Inside each pod of the drone, a plate must join the plastic shell to the metal motor mount, directly under the motor. 180 a year.

Centre it on the motor's axis, with +x outward. The shell's bore is 99.6 and the plate is to be bonded there. It is clamped between the mount's flange below (32 in x by 65 in y) and the motor's base above (68 in diameter), by four M4 screws at (±10, ±28). The motor's shaft stands 2.5 out of its base, with a retaining ring 18.5 across.

Three motor leads come down at radius 28, at −26°, 0° and 26°. Each leaves the motor's base through a rubber bush, whose flange, 10.8 across, stands 0.8 below the base. Cooling air must rise past the plate on the +x side. Rain that gets in should fall there too, onto a sealed controller at x = 17 to 35. The motor pulls up with 105 N and twists with up to 4.8 N m.

The screws clamp the plate between two metal faces, so it must not creep. That rules out plastic; I use aluminium 6061-T6.

The thickness comes from the shaft, which stands 2.5 below the motor. A 3 mm plate with a 20.5 hole clears the shaft's end by 0.5 and its ring by 1 all round.

The disc is 99.3 across, which leaves 0.15 for glue in the shell. On the outward side it is cut away beyond x = 19, in one opening that runs out to the rim. Leads, air and water all pass there, over the controller. About 250 degrees of rim remain to bond, and nearly 7 mm of metal between the screw holes and the opening.

The bushes set that edge: the flanges of the outer two reach in to x = 19.77. An edge at x = 20 would overlap them by 0.23 and pinch them under the motor; at x = 19 it clears them by nearly 0.8.

It is a flat profile, so it is laser cut, tumbled to take off the sharp edges near the leads, and anodised.

The part in build123d (millimetres):

```python
"""Bulkhead."""

from functools import cache
from build123d import *

BOND = 0.15
CLEAR = {2.5: 2.9, 3: 3.4, 4: 4.5, 5: 5.5, 6: 6.6}
POD_R = 51
SEAT_WALL = 1.2
MOTOR_SCREWS = [(x, y) for x in (-10, 10) for y in (-28, 28)]
BULKHEAD_T = 3
Z = Vector(0, 0, 1)
CUT = Mode.SUBTRACT
FOOTED = (Align.CENTER, Align.CENTER, Align.MIN)


def outline(corners):
    """A face through corners (u, v) or (u, v, radius)."""
    with BuildSketch() as sketch:
        Polygon(*[c[:2] for c in corners], align=None)
        for c in corners:
            if len(c) > 2:
                fillet(sketch.vertices().sort_by_distance((c[0], c[1], 0))[0], c[2])
    return sketch.face()


def prism(plane, corners, length, mode=Mode.ADD):
    extrude(plane * outline(corners), length, dir=plane.z_dir, mode=mode)


def rod(d, at, along, length, mode=Mode.ADD):
    with Locations(Plane(origin=at, z_dir=along)):
        Cylinder(d / 2, length, align=FOOTED, mode=mode)


RIM_SEAT_R = POD_R - SEAT_WALL


def drilled(d, places, depth, z=0):
    with Locations(*[(x, y, z) for x, y in places]):
        Cylinder(d / 2, depth, align=FOOTED, mode=CUT)


@cache
def make_bulkhead():
    """Its one window lies over the sealed speed controller; what rain comes through runs off that, and out at the bottom of the pod."""
    with BuildPart() as plate:
        rod(2 * (RIM_SEAT_R - BOND), (0, 0, 0), Z, BULKHEAD_T)
        prism(Plane.XY, [(19, -28, 4), (42, -56), (60, -56), (60, 56), (42, 56), (19, 28, 4)], BULKHEAD_T, CUT)  # clears the leads' bushes
        drilled(20.5, [(0, 0)], BULKHEAD_T)
        drilled(CLEAR[4], MOTOR_SCREWS, BULKHEAD_T)
    return plate.part


result = make_bulkhead()
```
